A spectacle temple is a 1.4 mm spring wire, and it needs something at its front end to turn on. Please design that piece. One design should serve left and right if possible: 40,000 a year.

Take the upright hinge axis as datum.
- The fixed half is a fork with a 1.12 mm slot and 3 mm barrels. A 1.4 mm screw passes through, and the slot clears a 1.7 mm radius about the axis.
- The fork's flat stop face lies level with the axis, 1.7 to 4.0 mm outboard and 2.7 mm high. It must halt the temple when open.
- The wire runs straight back, 2.85 mm outboard, at the slot's mid-height. It must keep its spring temper where it bends.

The wearer's pull is 1.5 N outward, 125 mm behind the axis and 39 mm below the slot. The piece touches skin and sweat.

At 40,000 a year, a piece this small and irregular is metal injection moulded, in 316 stainless against sweat. The pivot and wire holes are drilled in a jig. Moulding alone holds so small a thickness only to about 0.03 mm either way, so the barrel and neck are moulded 0.05 mm too thick and coined down to suit the slot. This comes before the drilling, as it would narrow the pivot hole. It is the same above and below its mid-plane, so turned over it fits the other side.

The barrel is 3 mm across and 1.1 mm thick, with 0.02 mm of play in the slot and a 1.45 mm hole. Beside it, a 2.3 mm square shank ends in a flat face that meets the fork's stop. The moment of 190 N mm, over 2.85 mm, puts about 67 N on stop and screw. A neck 2.3 mm deep beside the barrel, as deep as the shank is wide, sees about 105 MPa from that and 130 MPa from the twist (60 N mm over 0.46 mm³). At its corners these add to 235 MPa, and moulded 316 yields at about 175 MPa: too weak. So the neck is 3.1 mm deep there, and its rear edge slopes down into the barrel without a step. The stresses are then about 57 and 96 MPa, 153 MPa together. That is below yield, but not by much: to be tested.

The shank is 6 mm long, so the push-fit wire is held against bending by the bore. The bore runs right through: the wire is welded at its front end, far from where it flexes.

CAD program (FreeCAD, mm):

```python
"""Temple lug. The middle barrel, about the hinge's axis. The shank's front face is the stop."""

import FreeCAD as App
import Part
from FreeCAD import Vector

ARM_EDGE = 0.3
BARREL_D = 3
LUG_T = 1.1
SWING_GAP = 0.2
BLOCK_L, SHANK_L, LUG_D, LUG_R = 2.7, 6, 2.3, 0.7
WIRE_SUNK = 0.3  # the wire is a push fit in the shank, which takes its bending, and is welded at its end
HINGE_HOLE = 1.45
WIRE_D = 1.4
SWING_R = BARREL_D / 2 + SWING_GAP
SOCKET = (SWING_R + LUG_D / 2, WIRE_SUNK)
drilled = True

shank = Part.makeBox(LUG_D, SHANK_L, LUG_D, Vector(SOCKET[0] - LUG_D / 2, 0, -LUG_D / 2))
long_edges = [e for e in shank.Edges if e.BoundBox.YLength > SHANK_L / 2]
shank = shank.makeFillet(LUG_R, long_edges)
end_edges = [e for e in shank.Edges if e.BoundBox.YMin > SHANK_L - 0.01]
shank = shank.makeFillet(ARM_EDGE, end_edges)

barrel = Part.makeCylinder(BARREL_D / 2, LUG_T, Vector(0, 0, -LUG_T / 2))

# the neck: 3.1 deep beside the barrel, for strength, and sloped into it behind
outline = [
    (0, 0),
    (SOCKET[0], 0),
    (SOCKET[0], BLOCK_L + 1.3),
    (0, BARREL_D / 2 + 0.6),
    (-0.35 * BARREL_D, 0.35 * BARREL_D),
]
points = [Vector(x, y, -LUG_T / 2) for x, y in outline]
web = Part.Face(Part.makePolygon(points + points[:1])).extrude(Vector(0, 0, LUG_T))

lug = shank.fuse(barrel.fuse(web)).removeSplitter()

if drilled:
    hinge_hole = Part.makeCylinder(HINGE_HOLE / 2, 2 * LUG_T, Vector(0, 0, -LUG_T))
    wire = Part.makeCylinder(
        WIRE_D / 2, 2 * SHANK_L, Vector(SOCKET[0], SOCKET[1] - SHANK_L, 0), Vector(0, 1, 0)
    )
    lug = lug.cut(hinge_hole).cut(wire).removeSplitter()

result = lug
Part.show(result)
```
